Under the ball of a prosthetic foot, three M5 countersunk screws come up through a carbon-fibre keel 6 mm thick into the seat of a leaf spring, and when the toe is bent fully up the spring pulls on them with about 4 kN in all. The screws stand in a row across the foot, at 0 and 12 mm either side of the middle one, and their heads must not dig into the laminate. Below the keel's flat underside there is 4.5 mm of room to the foam foot shell, which must not be cut or rubbed by anything sharp; four pieces are needed a year.

Three loose heads would press the laminate in small rings, so one plate takes them all. At 20 × 38 mm, less its holes, it spreads 4 kN over roughly 680 mm², or about 6 MPa.

The countersunk heads are 3.1 mm high. A plate 3.5 mm thick sinks them fully and leaves 1 mm to the foam. The heads are 11.2 mm across on a 12 mm pitch, so they just stay apart, and 4.4 mm of plate remains on either side of the row.

It is milled from 7075: a softer plate would dish round the heads and lose the spread. The corners have a 4 mm radius for the foam's sake. The rim of the lower face has a 0.5 mm round all the way about, because a step can press the foam up over the last 1 mm, and a square edge would cut it there. The edges of the countersinks get a light deburring.

CAD program (build123d, mm):

```python
"""Toe plate. Under the keel, it spreads the pull of the leaf's seat over the laminate.

Drawn upside down: z = 0 lies against the keel, and the countersunk face looks down at the foam. The row of screws, across the foot, runs along y.
"""

from build123d import *

CLEARANCE = {2.5: 2.9, 3: 3.4, 4: 4.5, 5: 5.5, 6: 6.6}
SINK = 2.24  # ISO 10642 head, in diameters
SEAT_SCREWS_Z = (-12, 0, 12)
TOE_PLATE_SIZE = (20, 38)
TOE_PLATE_T = 3.5
TOE_PLATE_EDGE_R = 0.5  # round the face toward the foam


def layer(sketch, z0, z1, mode=Mode.ADD):
    extrude(Pos(0, 0, z0) * sketch, amount=z1 - z0, dir=(0, 0, 1), mode=mode)


def drilled(d, depth):
    Cylinder(d / 2, depth, align=(Align.CENTER, Align.CENTER, Align.MAX), mode=Mode.SUBTRACT)


def sunk(d):
    """A 90 degree countersink, d across at the face."""
    Cone(d / 8, d / 2, 3 * d / 8, align=(Align.CENTER, Align.CENTER, Align.MAX), mode=Mode.SUBTRACT)


def countersunk(d, depth):
    drilled(CLEARANCE[d], depth)
    sunk(SINK * d)


def plate_outline(size):
    with BuildSketch() as sketch:
        RectangleRounded(*size, 4)
    return sketch.sketch


with BuildPart() as plate:
    layer(plate_outline(TOE_PLATE_SIZE), 0, TOE_PLATE_T)
    fillet(plate.edges().group_by(Axis.Z)[-1], TOE_PLATE_EDGE_R)
    with Locations(*[(0, z, TOE_PLATE_T) for z in SEAT_SCREWS_Z]):
        countersunk(5, TOE_PLATE_T)  # edges lightly deburred

result = plate.part
```
